This part carries the right drive wheel of a 4 kg robot vacuum, with its motor and gears, and swings 23° about a 4 mm pin; 60,000 a year. From the wheel's axis, with x toward the pin, y up and z outward from the motor's face: the pin is at x 69; gears 28.4 mm across turn at x 0, 17.4 and 34.8, up to z 15.4, the last two on 2 mm pins; the motor (24.4 mm across, M2.5 threads at y ±8.5) lies below z 0 at x 52.2, beside the 70 mm wheel, which runs in a 5 × 11 × 5 bearing at z −10 to −5. A spring pulls with 35 N at x 72, y 25, z 8.75, stops meet the part at x 72, y 33, z 14 and at x −2, y 17, the wheel brings 16 N and 0.8 N m, and a cover at z 15.7, on three 2.2 mm screws, shuts out hair, carries the outer ends of the axle and the gear pins, and has the arm's second bore for the pivot pin.

One moulding should hold every axis, so that the gear centres hardly depend on assembly: the cover, which steadies the outer ends, is itself placed by the gear pins. The moulding is an ABS tub, 15.7 mm deep, with a 2 mm floor and walls of 1.6 to 2 mm. The gears clear its walls by at least 0.4 mm.

With the gears in line, the motor clears the tyre by 52.2 − 12.2 − 35 = 5 mm. The floor carries the motor, and bosses hold the gear pins and set the gears' levels. A 15.4 mm snout reaches into the wheel and puts the bearing 4 mm from the tyre's middle, so the axle hardly overhangs.

A 3.2 mm thick horn carries two pegs, 5 mm for the spring and 5.6 mm for the stop. The spring pulls 5.5 mm from the peg's root: 35 × 5.5 / 12.3 mm³ = 16 MPa. That is well below ABS's strength, but it never lets up, so creep has to be tested. When the robot is lifted, the stop peg bears up to 35 × 25 / 33 = 27 N, 11 mm from its root: 27 × 11 / 17.2 mm³ = 17 MPa, and more as the arm strikes it, so that blow has to be tested too.

Sharp corners between pegs and horn could double these stresses, so the pegs' roots have a radius of 0.8 mm, which still raises them by half or a little more, to some 24 and 27 MPa. The spring stretches its peg's root on the side away from the wheel, so the horn goes on for 1 mm beyond that peg to hold the radius. The stop peg is only 0.2 mm from the horn's end, which can't grow, as the housing's roof is close above it. There the radius runs out at the horn's outline: the stop stretches the peg's root on the side toward the wheel, where 0.9 mm are free.

Everything opens along z, so the mould needs no side cores.

The model, in build123d:

```python
"""Right arm."""

import functools
from math import atan2, degrees, hypot
from build123d import *

SIDES = (1, -1)  # above and below the x axis
DRAFT = 0.6
TIGHT = 0.04
RIB_R = 0.8
SMALL_PILOT = 1.75
SMALL_BOSS = 5
GEAR_M = 0.6
PINION_TEETH = 12
WHEEL_TEETH = 46
STAGE = GEAR_M * (PINION_TEETH + WHEEL_TEETH) / 2
LEVELS = (2.5, 6.9, 11.3)  # of the gears, from the motor's face
CASE_R = 16.8
CASE_WALL = 2
CASE_DEEP = 15.7
MOTOR_HOLES = 17
ARM_LENGTH = 69
HOOK_PEG = (72, 25)
HOOK_D = 5
STOP_PEG = (72, 32.9)
STOP_D = 5.6
ARM_SCREWS = [(-19.2, 0), (60, 11), (60, -11)]


def discs(d, *places):
    with BuildSketch() as sketch:
        with Locations(*(places or [(0, 0)])):
            Circle(d / 2)
    return sketch.sketch


def outline(points, r=0):
    """A polygon; a third number in a point is that corner's own radius."""
    with BuildSketch() as sketch:
        with BuildLine():
            Polyline(*(p[:2] for p in points), close=True)
        make_face()
        for p in points:
            if radius := p[2] if len(p) > 2 else r:
                fillet(sketch.vertices().sort_by_distance((p[0], p[1], 0))[0], radius)
    return sketch.sketch


def slot(a, b, d):
    with BuildSketch() as sketch:
        with Locations(((a[0] + b[0]) / 2, (a[1] + b[1]) / 2)):
            SlotCenterToCenter(hypot(b[0] - a[0], b[1] - a[1]), d, rotation=degrees(atan2(b[1] - a[1], b[0] - a[0])))
    return sketch.sketch


def merged(*sketches, less=(), within=None, grow=0):
    with BuildSketch() as sketch:
        for one in sketches:
            add(one)
        for one in less:
            add(one, mode=Mode.SUBTRACT)
        if within:
            add(within, mode=Mode.INTERSECT)
        if grow:
            offset(amount=grow, kind=Kind.INTERSECTION)
    return sketch.sketch


def prism(sketches, start, end, lean=DRAFT, along="z"):
    """Sketches extruded from start to end, their sides leaning in by lean. Along x a sketch lies in (y, z), along y in (x, z)."""
    plane, sign = {"z": (Plane.XY, 1), "x": (Plane.YZ, 1), "y": (Plane.XZ, -1)}[along]
    base, solids = plane.offset(sign * start), []
    way = plane.z_dir * sign * (end - start)
    for sketch in sketches if isinstance(sketches, list) else [sketches]:
        for face in sketch.faces():
            solid = Solid.extrude(base * face, way)
            if lean:
                flanks = [f for f in solid.faces() if abs(f.normal_at().dot(plane.z_dir)) < 0.5]
                solid = solid.draft(flanks, Plane(base.origin, z_dir=way), lean)
            solids.append(solid)
    return solids


def pad(sketches, start, end, lean=DRAFT, along="z"):
    add(prism(sketches, start, end, lean, along))


def pocket(sketches, start, end, lean=DRAFT, along="z"):
    add(prism(sketches, start, end, lean, along), mode=Mode.SUBTRACT)


def well(sketches, mouth, end, radius=RIB_R):
    """Pockets whose floors are rounded into their walls."""
    add([solid.fillet(radius, solid.edges().filter_by_position(Axis.Z, end - 0.01, end + 0.01)) for solid in prism(sketches, mouth, end)], mode=Mode.SUBTRACT)


def holes(d, places, start, end, along="z"):
    pocket(discs(d, *places), start, end, 0, along)


PINS, MOTOR_AT = [(STAGE, 0), (2 * STAGE, 0)], 3 * STAGE


def motor_screws(at):
    return [(at, side * MOTOR_HOLES / 2) for side in SIDES]


def case_plan(length, ears=(), d=SMALL_BOSS + 0.6):
    return merged(slot((0, 0), (length, 0), 2 * CASE_R), *(discs(d, ear) for ear in ears))


def gear_case(length, deep, motor, pins, flared=False):
    """A tub whose floor carries the motor and the gears' pins; pins maps each pin's place to the level of its gear."""
    pad(case_plan(length), *((deep, 0) if flared else (0, deep)), 1)
    well(slot((0, 0), (length, 0), 2 * CASE_R - 3.8), deep, CASE_WALL)
    for at, level in pins.items():
        pad(discs(SMALL_BOSS, at), level - 0.15, 1, -DRAFT)
    holes(2 - TIGHT / 2, list(pins), 0.7, deep)
    holes(6.5, [(motor, 0)], 0, CASE_WALL)
    holes(2.8, motor_screws(motor), 0, CASE_WALL)


ARM_CASE = 58.5


@functools.cache
def make_right_arm():
    pivot = (ARM_LENGTH, 0)
    # horn with the pegs for the spring and for the stop: their roots are rounded on a wider plate, which is then cut to the horn's outline
    with BuildPart() as horn:
        pad(discs(50, HOOK_PEG), 0, 3.2, 0)
        pad([discs(HOOK_D, HOOK_PEG), discs(STOP_D, STOP_PEG)], 3.2, CASE_DEEP)
        fillet(horn.edges().filter_by_position(Axis.Z, 3.19, 3.21), RIB_R)
        add(prism(outline([(62, 13), (74, 6), (76, 30), (76, 36, 4), (69, 36, 2)]), 0, CASE_DEEP, 1), mode=Mode.INTERSECT)
    with BuildPart() as part:
        gear_case(ARM_CASE, CASE_DEEP, MOTOR_AT, {PINS[0]: LEVELS[1], PINS[1]: LEVELS[0]})
        webs = [slot((x, y), (x, y * 1.2), SMALL_BOSS + 0.6) for x, y in ARM_SCREWS[1:]]
        pad([discs(SMALL_BOSS + 1.4, ARM_SCREWS[0]), slot(pivot, (ARM_LENGTH + 1.5, 0), 8.6), *webs], 0, CASE_DEEP, 1)
        pocket(discs(SMALL_PILOT + 0.05, *ARM_SCREWS), CASE_DEEP, 7)
        # bearing seat, inside the wheel
        pad(discs(15.4), 0, -10)
        pocket(discs(9), -5, CASE_WALL, -DRAFT)
        pocket(discs(11), -10, -5, 0.5)
        pocket(discs(11.8), -10, -9.5, 40)
        add(horn.part)
        holes(4.15, [pivot], 0, 3)
        pocket(discs(4.8, pivot), CASE_DEEP, 3)
    return part.part


result = make_right_arm()
```
